A servo motor's terminal block stands on a flat strip of the housing, 43 mm wide, and coolant must not get in between (IP65). The block is 42 mm square with 2.5 mm corners. From its centre, a window for the leads measures 15.6 mm across and 30 mm along, with 4 mm corners. Beside the window stand two bare metal feet, which rest on the housing and hold the block 0.8 mm above it; together they span 30 mm across and 19 mm along. All four clamping screws pass through those feet. Earth current flows there, so nothing may lie under them. One is needed per motor, 20,000 a year.

The feet fix the gap at 0.8 mm, so a 1 mm sheet is squeezed by a fifth however hard the screws are turned. Nitrile stands the coolant, and a steel-rule die cuts the shape in one stroke.

The opening is a cross: one bar is the window, the other lets the feet through with 0.5 mm to spare on each side. The feet thus locate the gasket while the block is being placed, and none of it can creep under them.

Since the screws pass through the feet, they lie inside the cross, and the sheet needs no screw holes that could leak. What remains is an unbroken band, 5.5 mm wide beside the feet and 6 mm at the ends of the window. Its outline follows the block.

CAD program (build123d, mm):

```python
"""Block gasket."""

from math import radians, sin, tan
from build123d import *

LEAD_IN = 0.5
BLOCK_W = 42
BLOCK_CORNER = 2.5
BLOCK_FEET = (30, 19)
WINDOW = (15.6, 30)
WINDOW_CORNER = 4
GASKET_T = 1


def round_corner(before, corner, after):
    """Start, middle and end of the arc that rounds a corner (u, v, radius); a sharp corner (u, v) is its own start and end."""
    at = Vector(corner[:2])
    if len(corner) == 2:
        return [at]
    back, ahead = (Vector(before[:2]) - at).normalized(), (Vector(after[:2]) - at).normalized()
    half, radius = radians(back.get_angle(ahead) / 2), corner[2]
    return [at + back * (radius / tan(half)), at + (back + ahead).normalized() * (radius / sin(half) - radius), at + ahead * (radius / tan(half))]


def outline(points, plane=Plane.XY):
    """A closed sketch through corners (u, v), or (u, v, radius) where they are rounded."""
    bends = [round_corner(points[k - 1], p, points[(k + 1) % len(points)]) for k, p in enumerate(points)]
    edges = []
    for k, bend in enumerate(bends):
        if (bends[k - 1][-1] - bend[0]).length > 1e-6:
            edges.append(Edge.make_line(bends[k - 1][-1], bend[0]))
        if len(bend) == 3:
            edges.append(Edge.make_three_point_arc(*bend))
    with BuildSketch(plane) as sketch:
        add(Face(Wire(edges)))
    return sketch.sketch


def gasket_window():
    """Corners of the cross that clears the block's window and is located by its feet."""
    (wide, short), (narrow, long) = [size / 2 + LEAD_IN for size in BLOCK_FEET], [size / 2 for size in WINDOW]
    half = [(narrow, -long, WINDOW_CORNER), (narrow, -short, 0.5), (wide, -short, 0.5), (wide, short, 0.5), (narrow, short, 0.5), (narrow, long, WINDOW_CORNER)]
    return half + [(-x, -y, r) for x, y, r in half]


window = outline(gasket_window())
with BuildPart() as gasket:
    with BuildSketch():
        RectangleRounded(BLOCK_W, BLOCK_W, BLOCK_CORNER)
        add(window, mode=Mode.SUBTRACT)
    extrude(amount=GASKET_T)

result = gasket.part
```
